- Pitch control surface behind the left half of a tailplane; it swings 20° up and down.
- Datum: hinge axis at the tailplane's root face. The axis lies 1.5 below the chord plane.
- Tailplane: its flat rear face is 1 ahead of the axis, about 15 thick at the root and 10 near the tip, 282 outboard.
- Four hinges at 25, 100, 180 and 255 outboard, each with a leaf 15 long, 4 wide and 3 thick. They go in from below.
- Control horn 140 outboard, 13 behind the axis: a tongue 8 × 2 through the surface, a foot 16 × 8 below, and a locking plate 16 × 10 × 1.5 on top. The foot bears 2 below the axis, the plate 5 above it.
- A stiffening rod, 2 in diameter and 200 long, is supplied.
- At least 95 cm², and no more than 50 behind the axis.
- Air load: 0.04 N m about the hinge at 25 m/s. The servo can push with 0.4 N m, on a horn 18 long.
- 2,000 a year.

A tail surface should weigh little, so this is moulded bead foam with the carbon rod to stiffen it.

The chord is 45 at the root and 33 near the tip: about 105 cm² in all. It is 14 thick at the root, close to the tailplane ahead of it, and ends in a 3.2 trailing edge, the thinnest that beads fill.

The front edge is bevelled over 4 mm above and below. At 20° up, the nearest corner still clears the tailplane by about 0.9.

The hinge slots and the rod's groove open downward, so one core forms them, and hinges and rod are glued in from one side. The groove is centred on the horn, where the servo's push enters.

The horn gets a seat on each face. Foot and locking plate clamp the foam between them and are glued to it. With a 16 × 8 foot and a 16 × 10 plate, a stalled servo, 22 N at an 18 mm lever, would press it with 0.5 MPa, and bead foam yields at about 0.2 to 0.3: the horn would work loose. So the horn's designer is asked for a foot of 20 × 16 and a plate of 20 × 18, both longer by 2 at each end, and the seats are drawn to suit. That brings the pressure down to 0.18 as long as they are glued, and to about 0.02 in flight. They can't grow rearward alone: 25 behind the axis, the surface has already sunk below the seats. The ailerons and rudder share this horn, so their designers are asked for seats to match.

The longer foot spans the rod's groove. Left open there, the groove would raise the pressure to about 0.21, so it is filled with glue, level with the seat, before the foot goes on.

The seats run out forward through the bevel. If they ended at the front of a 16 long foot, the lip of foam left there would be only 2 thick at its root and wouldn't fill.

The model, in CadQuery:

```python
"""Left elevator, built as the right one and mirrored at the end.

The origin is the tailplane's nose at its root face, in the chord plane; x runs aft and z up.
The hinge axis lies at x = 120, z = -1.5. In the finished part, outboard is -y.
"""

import math
import cadquery as cq

DRAFT = 1.5  # foam mouldings
EDGE = 3.2  # trailing edges: the thinnest foam that fills
SEAM = 0.3  # room round what is let into foam
BOND = 0.1  # play of a glued seat
ELEVATOR_ROWS = [(2, 45, 7, 7), (274, 33, 5, 5), (282, 28, 3, 3)]
HINGE_GAP, BEVEL = 1, 4
ELEVATOR = ((120, 140, -1.5), 50, (-115, -40, 40, 115))
LEVER = 2
HORN_X, HORN_FOOT, HORN_TONGUE, HORN_SEATS = 13, (20, 16), 8, (-2, 5)  # foot as asked of the horn's designer; the plate is 2 wider
RUN_OUT = 3  # takes the horn's seats forward through the bevel, so that no thin lip is left
LEAF = (15, 4, 3)
STIFFENER_X, STIFFENER_D, STIFFENER = 21.5, 2, 200


def slope(angle):
    return math.tan(math.radians(angle))


def side_view(y):
    """Workplane in x and z; a positive extrusion runs inboard, to -y."""
    return cq.Workplane("XZ", origin=(0, y, 0))


def pocket(x, y, floor, mouth, length, width, radius=0):
    """A drafted pocket along z; its sizes hold at the floor."""
    more = abs(floor - mouth) * slope(DRAFT)
    outline = cq.Sketch().rect(length + 2 * more, width + 2 * more)
    if radius:
        outline = outline.vertices().fillet(radius + more).reset()
    return (
        cq.Workplane(cq.Plane((x, y, mouth), (1, 0, 0), (0, 0, floor - mouth)))
        .placeSketch(outline)
        .extrude(abs(floor - mouth), taper=DRAFT)
    )


def channel(x, z, d, start, length):
    """A round-topped groove along y for the buried rod, open to the underside."""
    return (
        side_view(start)
        .center(x, z - 8)
        .slot2D(16 + d + BOND, d + BOND, 90)
        .extrude(-length)
    )


def hinge_slots(linkage):
    at, _, hinges = linkage
    return (
        cq.Workplane("XY", origin=(0, 0, -12))
        .pushPoints([(0, y) for y in hinges])
        .box(2 * (LEAF[0] + SEAM), LEAF[1] + BOND, 12 + LEAF[2] / 2, centered=(True, True, False))
        .translate(at)
    )


def surface_pockets(linkage):
    """From the underside: hinge slots, the stiffener's groove, the horn's seat and slot."""
    rooms = [
        channel(STIFFENER_X, 0, STIFFENER_D, -STIFFENER / 2 - 1, STIFFENER + 2),
        pocket(HORN_X - RUN_OUT / 2, 0, HORN_SEATS[0], -10, HORN_FOOT[0] + RUN_OUT + 2 * SEAM, HORN_FOOT[1] + 2 * SEAM),
        pocket(HORN_X, 0, HORN_SEATS[1], -10, HORN_TONGUE + SEAM, LEVER + SEAM),
    ]
    return [hinge_slots(linkage), *(room.translate(linkage[0]) for room in rooms)]


def control_surface(rows, linkage):
    at = linkage[0]
    surface = cq.Workplane("XZ")
    for y, chord, above, below in rows:
        section = [
            (HINGE_GAP, -EDGE / 2), (HINGE_GAP + BEVEL, -below), (chord, -EDGE / 2),
            (chord, EDGE / 2), (HINGE_GAP + BEVEL, above), (HINGE_GAP, EDGE / 2),
        ]
        surface = (
            surface.copyWorkplane(side_view(y))
            .polyline([(at[0] + x, z) for x, z in section])
            .close()
        )
    surface = surface.loft(ruled=True)
    for room in surface_pockets(linkage):
        surface = surface.cut(room)
    plate = pocket(HORN_X - RUN_OUT / 2, 0, HORN_SEATS[1], 12, HORN_FOOT[0] + RUN_OUT + 2 * SEAM, HORN_FOOT[1] + 2 + 2 * SEAM, 2)
    return surface.cut(plate.translate(at))


def make_right_elevator():
    return control_surface(ELEVATOR_ROWS, ELEVATOR)


piece = make_right_elevator()

result = piece.mirror("XZ")
```
